On a tracked dredging crawler, a watertight hull stands above the tracks. Design the piece that carries it on the chassis. Heights count from the tops of the chassis's cross tubes, x from the sprocket axis, y from the centreline.

1. Two cross tubes, 80 mm square, lie across the machine at x 250 and 720.
2. The hull rests on two bars, 20 mm wide, at y ±120. Their undersides are at height 125. Each is tapped M10 at x 175, 470 and 640, and has a 10 mm dowel at x 360 that stands 8 mm out.
3. The tracks' inner edges run at y ±170.
4. The head's lift can pull the hull forward with 12 kN before the machine tips. When the machine hangs from its hull, up to 4,400 N hangs from this piece.
5. The hull must come off and return to the same place.
6. Used in fresh water and silt; 40 a year.

Weight, a fore-and-aft pull and repeatable location all pass through one piece. An inverted channel does it: 4 mm stainless 304, laser-cut, bent twice and welded to the cross tubes. It is 600 mm long and 125 high. At 320 mm wide it leaves 10 mm to each track.

Six M10 screws go up from below, through the open channel. At about 16 kN each and a friction of 0.15 they grip with 14 kN, more than the 12 kN pull, so the dowels only locate.

One dowel hole is round, 10.3 mm. The other is 3 mm longer across the machine, so an error in the bars' spacing can't jam the hull.

Three windows in the top and three slots in each wall take out about 3.7 kg. Strips 40 mm wide stay between the top windows, and the screws sit outside them. Ends and wall slots have their edges broken by 0.3 mm.

The model, in build123d:

```python
"""Saddle. Carries the hull over the tracks. z counts from the ground, so the cross tubes' tops are at z 240"""

from build123d import *

CLEAR = {3: 3.2, 4: 4.5, 5: 5.5, 6: 6.6, 8: 9, 10: 11, 12: 13.5}
EDGE_BREAK = 0.3  # ISO 13715: the free edges of pieces that are not tumbled are broken by so much
CROSS_SIZE = 80
CROSS_Z = 200
SADDLE_REAR, SADDLE_FRONT, SADDLE_WIDTH, SADDLE_T, SADDLE_BEND = 150, 750, 320, 4, 6
DOWEL_X = 360
DOWEL_D = 10
RUNNER_Y = 120
RUNNER_X = (175, 470, 640)
BAR_HEIGHT = 20
FLOOR_Z = 388
HULL_T = 3
SIDES = (-1, 1)  # right, left
X = Vector(1, 0, 0)


def bent_section(plane, corners, t, radius):
    """The section of a bent sheet, from the corners of its middle line."""
    with BuildSketch(plane, mode=Mode.PRIVATE) as section:
        with BuildLine():
            FilletPolyline(*corners, radius=radius + t / 2)
        trace(line_width=t)
    return section.sketch


edge_break = EDGE_BREAK

y, low, top = (SADDLE_WIDTH - SADDLE_T) / 2, CROSS_Z + CROSS_SIZE / 2, FLOOR_Z - HULL_T - BAR_HEIGHT
bays = [(SADDLE_REAR + SADDLE_FRONT) / 2 + k * 185 for k in (-1, 0, 1)]
with BuildPart() as part:
    extrude(bent_section(Plane.YZ.offset(SADDLE_REAR), [(-y, low), (-y, top - SADDLE_T / 2), (y, top - SADDLE_T / 2), (y, low)], SADDLE_T, SADDLE_BEND), SADDLE_FRONT - SADDLE_REAR, dir=X)
    with BuildSketch(Plane.XY.offset(top)):
        with Locations(*[(x, 0) for x in bays]):
            RectangleRounded(145, 180, 25)
        with Locations(*[(x, s * RUNNER_Y) for x in RUNNER_X for s in SIDES]):
            Circle(CLEAR[10] / 2)
        with Locations((DOWEL_X, -RUNNER_Y)):
            Circle(DOWEL_D / 2 + 0.15)
        with Locations((DOWEL_X, RUNNER_Y)):
            SlotCenterToCenter(3, DOWEL_D + 0.3, rotation=90)
    extrude(amount=-SADDLE_T, mode=Mode.SUBTRACT)
    with BuildSketch(Plane.XZ), Locations(*[(x, low + 58) for x in bays]):
        SlotOverall(130, 56)
    extrude(amount=SADDLE_WIDTH, both=True, mode=Mode.SUBTRACT)
    if edge_break:  # both ends, and the windows in the walls
        ends, walls = part.faces().filter_by(Plane.YZ).sort_by(Axis.X), part.faces().filter_by(Plane.XZ)
        windows = [e for wall in walls for wire in wall.inner_wires() for e in wire.edges()]
        chamfer([e for end in (ends[0], ends[-1]) for e in end.edges() if e.center().Z > low + 1] + windows, edge_break)

result = part.part
```
